- Holds the fixed end of a vertical 12 x 10 ball screw that lifts a dispensing head. Datum: the screw's axis and the lower face of its bearings; mm.
- Two angular contact bearings, 8 x 22 x 7, stacked. They go in from above.
- A 2 mm retaining plate clamps them: M3 at three corners of a 24 mm square round the axis.
- The housing's milled seat is 23.5 behind the axis; M4 from behind, 8 to each side, 1.7 up.
- Thrust up to 400 N, up or down.
- The slide rises to 13.3 below datum. An 8 mm high rubber buffer with M4 stud meets it, 10.5 left and 11 in front.
- Home sensor on a vertical face 22 to the right: two M3, 1 and 9 in front, 3.7 up.
- Housing wall 29 to the left.
- 300 pieces a year, under a cover.

Bearing bore and mounting face must be parallel to each other, so this is a milled 6061-T6 block, 40 x 42.5 x 18 mm. The bearing seat and the foot are cut in one set-up.

The 22 mm seat is 13.7 mm deep for 14 mm of bearings. They stand 0.3 mm proud, so the plate clamps the rings and not the block. Below them a shoulder 4.3 mm thick with an 18 mm bore carries the head's weight in solid metal. Only upward thrust loads the plate's screws. The axis lies midway between the two that stand diagonally, so these take all of it, 400 / 2 = 200 N each, and the third only helps to clamp. With the buffer under it, the shoulder leaves 1 mm to the slide.

Thrust also tips the block off its seat. Downward, 400 N x 23.5 mm over the 6 mm from lower edge to screws is 1,570 N, or about 780 N on each M4. That is the hardest-worked joint here, so its blind threads are 8.2 mm deep.

The model, in CadQuery:

```python
"""Upper bearing block. z = 0 is its own lower face, 4.3 below the bearings' lower face; y points back to the housing's seat."""

import cadquery as cq

PITCH = {3: 0.5, 4: 0.7}  # ISO metric coarse
CORE = {3: 2.5, 4: 3.3}
LEAD_IN = 0.4  # chamfer at the mouth of a seat

BEARING_608_OUTSIDE, BEARING_608_WIDTH = 22, 7
SENSOR_SCREWS = [(6, -4), (6, 4)]  # slotted optical sensor
RAIL_SEAT = 5.5
SCREW_Y = -29
BLOCK_FOOT = -SCREW_Y - RAIL_SEAT  # from the screw's axis back to the housing's milled seat
UPPER_BLOCK = ((-18, 22), (-19, BLOCK_FOOT), (0, 18))
UPPER_H = UPPER_BLOCK[2][1]
UPPER_BUFFER = (-10.5, -11, 0)
BLOCK_TAPS = [(-8, 0), (8, 0)]
RETAINER_SCREWS = [(12, -12), (12, 12), (-12, 12)]  # retaining plate
BEARING_NIP = 0.3

TOP = cq.Plane((0, 0, UPPER_H), (1, 0, 0), (0, 0, 1))
BUFFER = cq.Plane(UPPER_BUFFER, (1, 0, 0), (0, 0, -1))
FOOT = cq.Plane((0, BLOCK_FOOT, 6), (1, 0, 0), (0, 1, 0))
Z_SENSOR = cq.Plane((UPPER_BLOCK[0][1], -5, 2), (0, 0, 1), (1, 0, 0))


def tapped(body, plane, points, size, depth):
    """Blind threaded holes, with the core drilled two pitches deeper."""
    return (
        body.copyWorkplane(cq.Workplane(plane))
        .pushPoints(points)
        .hole(CORE[size], depth + 2 * PITCH[size])
        .copyWorkplane(cq.Workplane(plane))
        .pushPoints(points)
        .hole(size, depth)
    )


(x0, x1), (y0, y1), (z0, z1) = UPPER_BLOCK
body = (
    cq.Workplane("XY")
    .box(x1 - x0, y1 - y0, z1 - z0, centered=False)
    .translate((x0, y0, z0))
)

# bore and bearing seat
body = (
    body.copyWorkplane(cq.Workplane(TOP))
    .pushPoints([(0, 0)])
    .hole(18)
    .copyWorkplane(cq.Workplane(TOP))
    .pushPoints([(0, 0)])
    .hole(BEARING_608_OUTSIDE, 2 * BEARING_608_WIDTH - BEARING_NIP)
    .faces(">Z")
    .edges("%CIRCLE")
    .chamfer(LEAD_IN)
)

body = tapped(body, TOP, RETAINER_SCREWS, 3, 7)
body = tapped(body, BUFFER, [(0, 0)], 4, 7.2)
body = tapped(body, FOOT, BLOCK_TAPS, 4, 8.2)
body = tapped(body, Z_SENSOR, SENSOR_SCREWS, 3, 6.5)

result = body
```
